The palm of a small two-finger robot gripper carries its servo and the fixed pivots of its linkage, 100 a year. From a point midway between two meshing gears of module 1 with 20 teeth each, y toward the fingertips, the servo's output is at (10, 0) and the other gear turns on an M4 screw at (−10, 0), while two guide links turn on M4 screws at (±28, −1.5) and push on them, 3.45 mm in front of the palm's face, with up to 210 N when one finger alone is blocked; the other gear pulls on its own screw, as far in front, with up to 240 N when its finger is the blocked one. The servo's case is 16.8 × 32.3 mm, its output 8.4 mm from the upper end, with ear holes at (10, 11.5) and (10, −27); the wrist's hub supports the palm at y = −30.5, takes it between lugs 6.25 mm apart, and holds it with M3 screws at (±16.5, −27).

What matters most is the distance between the gears: too close and they bind, too far and the fingers rattle. A flat plate with every hole cut from one zero gives that, so the palm is milled from 6 mm acetal. Holes and servo window come first, in the vise, and the outline after.

The window is 17.3 × 32.8 mm, 0.25 mm clear of the case all round, so the screws place the servo and the case doesn't. Four M3 threads are cut straight into the plate, where 6 mm gives two diameters of thread and saves nuts behind the servo.

At 210 N a guide pivot presses on its hole with 210 / (4.1 × 6) = 8.5 MPa on average. But the link pushes 3 + 3.45 = 6.45 mm from the plate's middle, and so tilts the screw with 210 × 6.45 = 1350 N mm. Left to the hole alone, that would add 6 × 1350 / (4.1 × 6²) = 55 MPa at its rims, 64 MPa in all, which is about where acetal yields. The other gear's screw, with 240 N, would come to 73 MPa. So the nuts of all three pivots must be tight, about 0.5 N m beyond their own drag, for a grip of some 600 N. The nut and the 8 mm flange of the bush then hold the plate between them, and its faces take the tilt, at the gear 240 × 6.45 = 1550 N mm, as two opposite pushes about 3.8 mm apart, of 1550 / 3.8 = 410 N each. The harder pressed half under the 7 mm nut bears (600 + 410) / 2 = 505 N on 12.6 mm², or 40 MPa, which acetal carries for the length of a stall.

The tightest spots are round the two ear screws and the hub's screw at (16.5, −27), with 1.35 mm of wall to the servo window, and 1.2 mm above the upper ear screw. A second window of 17 × 13 mm, on the side without a servo, takes nearly 2 g off the end of the arm.

The part in CadQuery (millimetres):

```python
"""Palm."""

import cadquery as cq

M3 = 3
M4_PIVOT = 4.1
PLAY = 0.25  # round a servo's case, and behind the palm
PLATE_T = 6
MODULE = 1
TEETH = 20
EYE_R = 4.5
GUIDE_OFFSET = (18, -1.5)
PALM_TOP, PALM_EDGE = 14.5, 3
PALM_HIP = (28, -15)
PALM_WINDOW, PALM_WINDOW_AT = (17, 13), (-11.5, -15.5)
PALM_BOTTOM, PALM_FOOT_W, PALM_SCREW_X, PALM_SCREW_Y = -30.5, 41, 16.5, -27


class Servo:
    def __init__(self, length, width, corner, hole_x, hole_y, axis):
        self.length = length
        self.width = width
        self.corner = corner
        self.hole_x = hole_x
        self.hole_y = hole_y
        self.axis = axis  # from the nearer end

    @property
    def mid(self):
        return self.axis - self.length / 2

    @property
    def holes(self):
        return [(self.mid + x * self.hole_x / 2, y) for x in (-1, 1) for y in sorted({-self.hole_y / 2, self.hole_y / 2})]


MINI = Servo(32.3, 16.8, 1.5, 38.5, 0, 8.4)
GEAR_X = MODULE * TEETH / 2


def along_link(points, length):
    """Points of a servo whose output lies at that length along a link, its long end toward the link's root."""
    return [(-y, length + x) for x, y in points]


GUIDE_PIVOT = (GEAR_X + GUIDE_OFFSET[0], GUIDE_OFFSET[1])
PALM_PIVOTS = [GUIDE_PIVOT, (-GUIDE_PIVOT[0], GUIDE_PIVOT[1]), (-GEAR_X, 0)]
GRIP_EARS = [(GEAR_X + x, y) for x, y in along_link(MINI.holes, 0)]
PALM_SCREWS = [(x * PALM_SCREW_X, PALM_SCREW_Y) for x in (-1, 1)]

x, y = GUIDE_PIVOT
flank = [(PALM_FOOT_W / 2, PALM_BOTTOM), PALM_HIP, (x + EYE_R, y - 3), (x + EYE_R, y + EYE_R)]
crown = GEAR_X + MINI.width / 2 + PLAY + PALM_EDGE
outline = [
    *flank,
    (crown, y + EYE_R),
    (crown, PALM_TOP - 6),
    (crown - 5, PALM_TOP),
    (-6, PALM_TOP - 1),
    (-16, y + EYE_R),
    *[(-a, b) for a, b in flank[::-1]],
]

# window for the servo
servo_window = (
    cq.Workplane("XY")
    .center(GEAR_X, MINI.mid)
    .rect(MINI.width + 2 * PLAY, MINI.length + 2 * PLAY)
    .extrude(PLATE_T)
    .edges("|Z")
    .fillet(MINI.corner + PLAY)
)
# lightens the hand
light_window = (
    cq.Workplane("XY")
    .center(*PALM_WINDOW_AT)
    .rect(*PALM_WINDOW)
    .extrude(PLATE_T)
    .edges("|Z")
    .fillet(4)
)

palm = (
    cq.Workplane("XY")
    .polyline(outline)
    .close()
    .extrude(PLATE_T)
    .edges("|Z")
    .filter(lambda e: abs(e.Center().x) > x + 1)
    .fillet(EYE_R - 0.5)
    .edges("|Z")
    .filter(lambda e: abs(e.Center().x) < x - 2 and e.Center().y > PALM_BOTTOM + 1)
    .fillet(2)
    .cut(servo_window)
    .cut(light_window)
)
palm = palm.cut(cq.Workplane("XY").pushPoints(PALM_PIVOTS).circle(M4_PIVOT / 2).extrude(PLATE_T))
palm = palm.cut(cq.Workplane("XY").pushPoints(GRIP_EARS + PALM_SCREWS).circle(M3 / 2).extrude(PLATE_T))  # tapped

result = palm
```
